We need a guard for the end of a flow sensor's head, so that knocks don't loosen the screwed cap. 4,000 a year, in a wet bench with acid vapour.

All heights are from the rim of the head's round cup, which is 30 mm outside. Four ribs, 4 mm thick, stand on the cup at 90° and reach 17.5 mm from the axis; they end 2.5 mm below the rim. A cable gland's washer sits on one side, 19 to 21 mm from the axis, and comes up to 5 mm below the rim.

The cap has a head 30.5 mm across and 2 mm thick, over a 26.8 mm neck. Its underside comes to lie 1.5 mm above the rim. No edge of the cap should stand proud. The guard must come off when the cap does, and must not turn while the cap is tightened.

The cap can do the fastening. A lip 1.5 mm thick, with a 27.2 mm bore, lies on the rim and is clamped by the cap's head, which sinks flush into a recess 31 mm wide and 2 mm deep.

Below the lip a 30.2 mm socket slips over the cup. Notches 4.2 mm wide and 2.3 mm deep take the ribs' ends, so neither a knock nor the cap's drag can turn the plate. They span 37 mm for ribs of 35 mm, because a cutter leaves 1.25 mm corner radii that would otherwise foul the ribs.

The plate is 40 mm square, which puts its sides 2.5 mm outside the ribs, and 8 mm thick. Its underside is 4.5 mm below the rim, 0.5 mm clear of the gland's washer.

PP stands the vapour. The solid corners would sink if moulded, so the plate is milled from sheet.

The model, in build123d:

```python
"""End plate. Slips over the cup; the ribs' ends in its notches keep it square, and the cap clamps its lip on the rim.

z = 0 is the plate's underside, 4.5 mm below the rim, and +Z points out of the cup.
RIM_Y and END_Y, the plate's outer face, are measured from the middle of the sensor.
"""

from build123d import *

BREAK = 0.5
RIB_T = 4
CUP_D = 30
RIM_Y = 84.5
END_W, END_T, END_R, END_Y = 40, 8, 5, 88
RECESS_D = 31
SOCKET, LIP_BORE, PLAY = RIM_Y - END_Y + END_T, 27.2, 0.2
NOTCH_DEPTH, NOTCH_SPAN, NOTCH_R = 2.3, 37, 1.25
CAP_T = 2

with BuildPart() as plate:
    with BuildSketch():
        RectangleRounded(END_W, END_W, END_R)
    extrude(amount=END_T)
    chamfer(plate.edges().group_by(Axis.Z)[-1], BREAK)
    Hole((CUP_D + PLAY) / 2, SOCKET)
    with Locations((0, 0, END_T)):
        CounterBoreHole(LIP_BORE / 2, RECESS_D / 2, CAP_T)
    with BuildSketch():
        for angle in (0, 90):
            RectangleRounded(NOTCH_SPAN, RIB_T + PLAY, NOTCH_R, rotation=angle)
    extrude(amount=NOTCH_DEPTH, mode=Mode.SUBTRACT)

result = plate.part
```
